- Protects wires where they leave the end of a thin steel tube inside a wrist joint. The tube turns and the wires twist and rub at its mouth.
- Datum: the tube's end. The tube is 10 mm outside and 8 mm inside.
- A groove in the tube, 0.2 mm deep, runs from 0.85 to 1.85 mm below the end.
- A hub surrounds the tube up to 2.0 mm below the end.
- A circuit board lies 1.6 mm above the end; its opening is only 11 mm wide.
- The wire bundle is 3.8 mm thick.
- It must come off for service without damage to the tube, and hold in damp air.
- 1,800 a year, three per arm.

Wires need a smooth, soft edge in place of the steel one, so this is a small PA6 cap over the tube's end. It is turned from rod, which needs no mould for 1,800 a year.

The lid is 1.2 mm thick and leaves 0.4 mm to the board. Its 8 mm bore continues the tube's, with a 1 mm chamfer at the mouth. The skirt is 11.8 mm outside.

A bead of 9.6 mm bore snaps into the groove. It overlaps the tube by 0.4 mm on the diameter, so the nylon stretches about 4% going on. If damp makes it grow by 1%, or 0.1 mm, about 0.3 mm of overlap remains. The skirt ends 0.3 mm above the hub, where a thin blade can lift it off once the circuit board is removed: the bead must rise 1.7 mm to clear the tube's end, and the board leaves only 0.4 mm.

The part in CadQuery (millimetres):

```python
"""Small cable liner. The tube's end lies at z = 115, and Z points out of the tube, toward the circuit board."""

import math
import cadquery as cq

OUTPUT_HUB = 30
TUBE_END = 32
LINER_END = 33.2
LINER_FOOT = OUTPUT_HUB + 0.3
BEAD_TOP = TUBE_END - 1


class Small:
    """J4 to J6: size 14 strain wave gear, motor 54 x 27."""
    back = 83
    tube_bore, tube_end = 8, 10
    liner_bead = 9.6


def chamfered(points):
    """A closed outline of (r, z); a third number chamfers that corner."""
    out = []
    for before, corner, after in zip(points[-1:] + points, points, points[1:] + points[:1]):
        if len(corner) == 2:
            out.append(corner)
            continue
        for other in (before, after):
            share = corner[2] / math.dist(corner[:2], other[:2])
            out.append(tuple(c + (o - c) * share for c, o in zip(corner[:2], other)))
    return out


def liner_profile(s):
    bead, r, foot, top = s.liner_bead / 2, s.tube_end / 2 + 0.9, s.back + LINER_FOOT, s.back + LINER_END
    return [(bead, foot, 0.3), (r, foot), (r, top, 0.4), (s.tube_bore / 2, top, 1), (s.tube_bore / 2, s.back + TUBE_END), (bead, s.back + TUBE_END)]


s = Small

tube_seat = (
    cq.Workplane("XY")
    .workplane(offset=s.back + BEAD_TOP)
    .circle(s.tube_end / 2)
    .extrude(TUBE_END - BEAD_TOP)
)

result = (
    cq.Workplane("XZ")
    .polyline(chamfered(liner_profile(s)))
    .close()
    .revolve(360, (0, 0, 0), (0, 1, 0))
    .cut(tube_seat)
)
```
